A safety laser scanner looks out of a slot round the front of an indoor robot, and this part closes the slot below and behind. From the chassis bulkhead's front face, the scanner's axis lies 86 mm ahead. Its hood is 90 mm across, its body ends 192 mm above ground, and it scans 240° at 215 mm. The bulkhead has M4 nuts 80 mm either side of the middle, 218 mm up; the slot's ceiling is at 239 mm. At the slot's height the chassis's side walls, 117 to 120 mm either side of the middle, reach 6 mm ahead of the bulkhead's front face. In front, the bumper's top has an opening whose edge runs 26 mm inside the nose (radius 393 mm, 178 mm ahead of the bulkhead) and widens to a 76 mm radius round the scanner. The bumper moves back 8 mm and may flex 3 mm more. Nothing may enter the scan or reflect it. The part carries only itself, but a hard knock can bend the bumper's lip against its edge. 100 a year.

Only a hard knock on the bumper loads this part, and that pushes on the sheet's edge, in its own plane, where it is stiff. So 2 mm 5052 sheet is enough, hung from two M4 screws through its upturned back. The floor lies at 194 to 196 mm, 2 mm above the scanner's body and 19 mm below the scan plane. A 94 mm hole lets the floor down over the hood with 2 mm to spare all round.

The front edge copies the bumper's opening, drawn 3 mm smaller and set 8 mm back. The pressed bumper therefore stops short of it and has its 3 mm to flex. Following the wider curve round the scanner leaves a strip 18 mm wide ahead of the hood.

Two wings continue the back outward at 30°, parallel to the edges of the 240° field and 9 mm behind them. They hide the chassis without entering the scan, all but what shows through the 25 mm gaps between back and wings. The side walls' front edges stand there, also 9 mm behind the field. Back and wings end 1 mm under the ceiling.

All of it is one laser-cut blank with three bends. The exposed front edge is broken, and matt black powder coat keeps reflections down.

The model, in FreeCAD:

```python
"""Slot floor. The black floor and back of the laser slot; the bumper's lip slides up to its edge.

The origin lies on the ground, in the middle, 190 mm behind the bulkhead's front face. The robot's front is toward -y.
"""

import math
import FreeCAD as App
import Part
from FreeCAD import Vector

WALL = 3  # of all formed covers
DRAFT = 3  # degrees, on the covers' flanks
BASE_HALF = 258
BUMPER_NOSE = 368
CREASE_X, CREASE_BACK, SHOULDER_BACK, CREASE_R = 212, 62, 106, 24  # the facet at each corner of the platform, from the nose
FRONT_SEAM = 130
SLOT_LOW = 198
SLOT_HIGH = 238
BUMPER_LIP = 26
SCALLOP_R = 76
THIN, SHEET, PLATE = 2, 3, 4  # sheet thicknesses
BEND_R = {THIN: 2, SHEET: 4, PLATE: 5}
FLOOR_HALF = 242
BULKHEAD_Y = -190
BUMPER_TRAVEL, BUMPER_FLEX = 8, 3  # its sensors trip within half the travel; a hard knock bends it onto the floor plate and the slot floor
LASER_Y = -276
LASER_HOOD = 90
BAFFLE = ((127, -190), (224, -134))  # each wing of the slot's back, outside the 240 degree field
CLEAR = {3: 3.4, 4: 4.5, 5: 5.5, 6: 6.6, 8: 9}
SIDES = (1, -1)
Y = Vector(0, 1, 0)
Z = Vector(0, 0, 1)


def sin(degrees):
    return math.sin(math.radians(degrees))


def cos(degrees):
    return math.cos(math.radians(degrees))


def tan(degrees):
    return math.tan(math.radians(degrees))


LINER_SCREWS = [Vector(s * 80, BULKHEAD_Y - THIN, z) for z in (218, 258) for s in SIDES]


def holes(part, points, way, d, deep, proud=1):
    """Drill into the part at each point; way: out of the face."""
    return part.cut([Part.makeCylinder(d / 2, deep + proud, point + way * proud, way * -1) for point in points])


def flange(corner, out, up, wide, high, t, angle=90, tongue=1):
    """A flange bent toward up. corner: the middle of the line where its outer face meets that of the sheet; high: its length from there."""
    r = BEND_R[t]
    back = (r + t) * tan(angle / 2)
    side = out.cross(up)
    start = corner - side * (wide / 2)

    def on_bend(radius, a, on=0):
        x = radius * sin(a) + on * cos(a) - back
        y = r + t - radius * cos(a) + on * sin(a)
        return start + out * x + up * y

    inner, outer = [
        Part.Arc(on_bend(radius, 0), on_bend(radius, angle / 2), on_bend(radius, angle)).toShape()
        for radius in (r, r + t)
    ]
    leaf = Part.makePolygon([on_bend(r, angle), on_bend(r, angle, high - back), on_bend(r + t, angle, high - back), on_bend(r + t, angle)])
    root = Part.makePolygon([on_bend(r + t, 0), on_bend(r + t, 0, -tongue), on_bend(r, 0, -tongue), on_bend(r, 0)])
    profile = Part.Wire([inner] + leaf.Edges + [outer] + root.Edges)
    return Part.Face(profile).extrude(side * wide)


def base_outline(nose, seam):
    """One end of the platform with sharp corners, its nose toward -y, drawn on past the seam."""
    shoulder, end = [BASE_HALF - (y - seam) * tan(DRAFT) for y in (nose - SHOULDER_BACK, seam - 60)]
    crease = CREASE_BACK - nose
    front = Part.Arc(Vector(-CREASE_X, crease, 0), Vector(0, -nose, 0), Vector(CREASE_X, crease, 0)).toShape()
    half = [(CREASE_X, crease), (shoulder, SHOULDER_BACK - nose), (end, 60 - seam)]
    rest = Part.makePolygon([Vector(x, y, 0) for x, y in half + [(-x, y) for x, y in reversed(half)]])
    return Part.Face(Part.Wire([front] + rest.Edges))


def bumper_opening(thick, gap=0):
    """Inside the bumper's lip, from above."""
    opening = base_outline(BUMPER_NOSE, FRONT_SEAM).makeOffset2D(-BUMPER_LIP - gap, join=2).extrude(Z * thick)
    opening = opening.fuse(Part.makeCylinder(SCALLOP_R - gap, thick, Vector(0, LASER_Y, 0))).removeSplitter()
    corners = [
        e for e in opening.Edges
        if abs(e.Vertexes[0].Z - e.Vertexes[-1].Z) > thick / 2 and abs(e.CenterOfMass.x) > 1
    ]
    return opening.makeFillet(CREASE_R, corners)


def slot_plate(thick, nose, inset):
    """The plan of the laser slot, from inset inside a cover's face back to the baffle."""
    crease = CREASE_BACK - nose + inset
    front = Part.Arc(Vector(-204, crease, 0), Vector(0, inset - nose, 0), Vector(204, crease, 0)).toShape()
    half = [(204, crease), (FLOOR_HALF + 2, SHOULDER_BACK - nose + inset), (FLOOR_HALF + 2, BAFFLE[1][1] - 5), (BAFFLE[1][0], BAFFLE[1][1] - 7), (BAFFLE[0][0], BULKHEAD_Y - 7)]
    rest = Part.makePolygon([Vector(x, y, 0) for x, y in half + [(-x, y) for x, y in reversed(half)]])
    plan = Part.Face(Part.Wire([front] + rest.Edges)).extrude(Z * thick)
    return plan.cut(Part.makeCylinder(LASER_HOOD / 2 + 2, thick, Vector(0, LASER_Y, 0)))


level = SLOT_LOW - 4
wing = Vector(*BAFFLE[1]) - Vector(*BAFFLE[0])
middle = Vector(*BAFFLE[0]) + wing * 0.5

liner = slot_plate(THIN, BUMPER_NOSE, WALL).translated(Vector(0, 0, level))
liner = liner.common(bumper_opening(THIN, BUMPER_FLEX).translated(Vector(0, BUMPER_TRAVEL, level)))

flanges = [flange(Vector(0, BULKHEAD_Y, level), Y, Z, 208, SLOT_HIGH - level, THIN, tongue=6)]
for s in SIDES:
    out = Vector(-s * wing.y, wing.x, 0).normalize()
    flanges.append(flange(Vector(s * middle.x, middle.y, level), out, Z, wing.Length - 4, SLOT_HIGH - level, THIN, tongue=6))
liner = liner.multiFuse(flanges).removeSplitter()

liner = holes(liner, LINER_SCREWS[:2], Y * -1, CLEAR[4], THIN + 1)

result = liner
Part.show(result)
```
